Two spring clips grip the plug's pins in a mains socket. We need the part that houses them from behind, 200,000 a year, flame class V-0.

Datum: socket axis, on the face against the plate in front; x along the strip, y up, depths back. That plate is 1.8 mm thick with 2.6 mm locating holes at (15.5, -12) and (-15.5, 12). Screws of 2.2 mm pass at (12.02, 12.02) and (-12.02, -12.02).

Each clip is a hairpin 7.8 mm high and 6.6 deep. One pin is at (6.72, -6.72); its clip runs from 4.0 mm right of it to 11.3 left. The other is the same, turned 180° about the axis. Pins end at 6.2 depth. Tails, 0.6 x 5 mm, leave backward at (-4.28, -7) and (4.28, 7). An earth strap, 0.8 x 5, passes at (16, 0).

Three 2.5 mm bars at y = -7, 0 and 7, axes at 11.8 depth, are soldered to the tails and must stay apart. Plugging in may push each clip back with up to 50 N.

Soldering happens just behind this part, and its pocket floors carry the plugging force. PBT with 30 % glass stays stiff at temperatures where polycarbonate softens, and it is available in V-0. It is injection moulded.

A 1.6 mm deck, 38 x 31.4 mm, carries two pockets with 1.3 mm walls. Each pocket is 15.9 x 8.0 mm and 6.8 mm deep, so the clip has 0.2 mm of play in depth and its leaves can still spread. A 1 mm rib between the leaf tips keeps the clip centred on the pin. The floors are 1.4 mm thick, with a 1.0 x 5.4 mm slot for each tail. They end 2.35 mm short of the bars, which leaves room to solder.

A comb 1.6 mm thick hangs from the deck at x = -17, well away from the joints. Its three 3 mm slots keep the bars 7 mm apart. Two 2.4 mm pegs locate the plate in front, and the screw holes are 2.5 mm.

The model, in FreeCAD:

```python
"""Socket back. z = 0 is the socket's front face, 27.8 in front of the brief's datum, and z points forward."""

import math

import FreeCAD as App
import Part
from FreeCAD import Vector

DRAFT = 0.5
BLEND = 0.5
SCREW_HOLE = 2.5
BUS_D = 2.5
BUS_PITCH = 7
BUS_Z = -39.6
TAIL_W = 5
PRONG = 2.2
COMB, COMB_X = (1.6, 22), -17  # on each socket back, keeps the bars apart
TURN = -45
PINS_APART = 19
LINE_AT = (
    PINS_APART / 2 * math.cos(math.radians(TURN)),
    PINS_APART / 2 * math.sin(math.radians(TURN)),
)
STRAP_T = 0.8
STRAP_X = 16
DECK_Z, DECK_T, BACK_T, DECK, RIB, BOSS_OFF = -26, 1.8, 1.6, (38, 31.4), 1.3, 17  # the plate in front, and the socket back
BACK_Z, PEG_D, PEGS_AT = DECK_Z - DECK_T, 2.4, [(15.5, -12), (-15.5, 12)]
SCREWS_AT = [
    (-side * BOSS_OFF * math.sin(math.radians(TURN)), side * BOSS_OFF * math.cos(math.radians(TURN)))
    for side in (1, -1)
]
CLIP_T = 0.6
CLIP_SPAN = 7.8
CLIP_REACH = 11
CLIP_LEAF = 15.2
CLIP_Z = -34.6
CLIP_PLAY, POCKET_FLOOR, CENTRING = 0.2, 1.4, (3, 1)  # a rib, so far from the pin and so thick, centres the leaves' tips


def rounded(width, height, radius, at):
    """A rectangle with rounded corners, or sharp ones if the radius is 0."""
    x, y = width / 2 - radius, height / 2 - radius
    centres = [at + Vector(*c) for c in ((x, y, 0), (-x, y, 0), (-x, -y, 0), (x, -y, 0))]
    if radius == 0:
        return Part.makePolygon(centres + centres[:1])
    arcs = [
        Part.makeCircle(radius, centre, Vector(0, 0, 1), 90 * i, 90 * (i + 1))
        for i, centre in enumerate(centres)
    ]
    edges = []
    for i, arc in enumerate(arcs):
        before = arcs[i - 1]
        edges.append(Part.makeLine(before.valueAt(before.LastParameter), arc.valueAt(arc.FirstParameter)))
        edges.append(arc)
    return Part.Wire(edges)


def prism(width, height, radius, at, depth):
    """A straight block on a rounded rectangle."""
    return Part.Face(rounded(width, height, radius, at)).extrude(Vector(0, 0, depth))


def drafted(width, height, radius, at, depth, draft):
    """A block on a rounded rectangle that narrows away from it by the draft."""
    inset = abs(depth) * math.tan(math.radians(draft))
    start = rounded(width, height, radius, at)
    end = rounded(width - 2 * inset, height - 2 * inset, max(radius - inset, 0), at + Vector(0, 0, depth))
    return Part.makeLoft([start, end], True, True)


def at_clip(x, y, z):
    """A place seen from the neutral pin, its clip's tail inward."""
    return Vector(x - LINE_AT[0], y - LINE_AT[1], z)


def both(shape):
    """The shape at the neutral clip and, half a turn on, at the line clip."""
    return shape.fuse(shape.rotated(Vector(0, 0, 0), Vector(0, 0, 1), 180))


def deck(z):
    """The plate of the socket back, with the slot for the earth strap."""
    plate = prism(*DECK, 3, Vector(0, 0, z), BACK_T)
    slot = prism(STRAP_T + 0.8, TAIL_W + 0.8, 0, Vector(STRAP_X, 0, z), BACK_T)
    return plate.cut(slot)


under, floor = BACK_Z - BACK_T, CLIP_Z - POCKET_FLOOR

# The room of a clip in the socket back, at its floor
near, far = CLIP_REACH - CLIP_LEAF - CLIP_PLAY, CLIP_REACH + CLIP_T / 2 + CLIP_PLAY
room_x, room_l, room_w, room_r = (near + far) / 2, far - near, CLIP_SPAN + CLIP_PLAY, 0.3

walls = drafted(
    room_l + 2 * RIB, room_w + 2 * RIB, room_r + RIB, at_clip(room_x, 0, floor), under - floor, -DRAFT
)
comb = drafted(*COMB, BLEND, Vector(COMB_X, 0, under), BUS_Z - PRONG - under, DRAFT)
back = deck(under).fuse(both(walls)).fuse(comb).removeSplitter()

# Blends at the roots of the comb and of the clips' walls
roots = []
for edge in back.Edges:
    centre = edge.CenterOfMass
    if -18 < centre.x < 14 and abs(centre.y) < 14 and abs(centre.z - under) < 0.1:
        roots.append(edge)
back = back.makeFillet(BLEND, roots)

bars = [
    prism(2 * COMB[0], BUS_D + 0.5, 0, Vector(COMB_X, y, BUS_Z + BUS_D / 2 + 0.3), -2 * BUS_D)
    for y in (-BUS_PITCH, 0, BUS_PITCH)
]
peg_l = DECK_T - 0.3
pegs = [
    Part.makeCone(PEG_D / 2, PEG_D / 2 - peg_l * math.tan(math.radians(DRAFT)), peg_l, Vector(x, y, BACK_Z))
    for x, y in PEGS_AT
]
back = back.cut(bars).fuse(pegs)

pocket = drafted(room_l, room_w, room_r, at_clip(room_x, 0, CLIP_Z), BACK_Z - CLIP_Z, -DRAFT)
rib_l = CLIP_LEAF - CLIP_REACH
centring = drafted(
    rib_l, CENTRING[1], 0, at_clip(-CENTRING[0] - rib_l / 2, 0, CLIP_Z), BACK_Z - CLIP_Z, DRAFT
)
back = back.cut(both(pocket.cut(centring)))

# slots for the tails
tail = prism(
    CLIP_T + 2 * CLIP_PLAY,
    TAIL_W + 2 * CLIP_PLAY,
    0,
    at_clip(CLIP_REACH, BUS_PITCH + LINE_AT[1], CLIP_Z),
    -POCKET_FLOOR,
)
screws = [Part.makeCylinder(SCREW_HOLE / 2, BACK_T, Vector(x, y, under)) for x, y in SCREWS_AT]
back = back.cut(both(tail)).cut(screws)

result = back.removeSplitter()
Part.show(result)
```
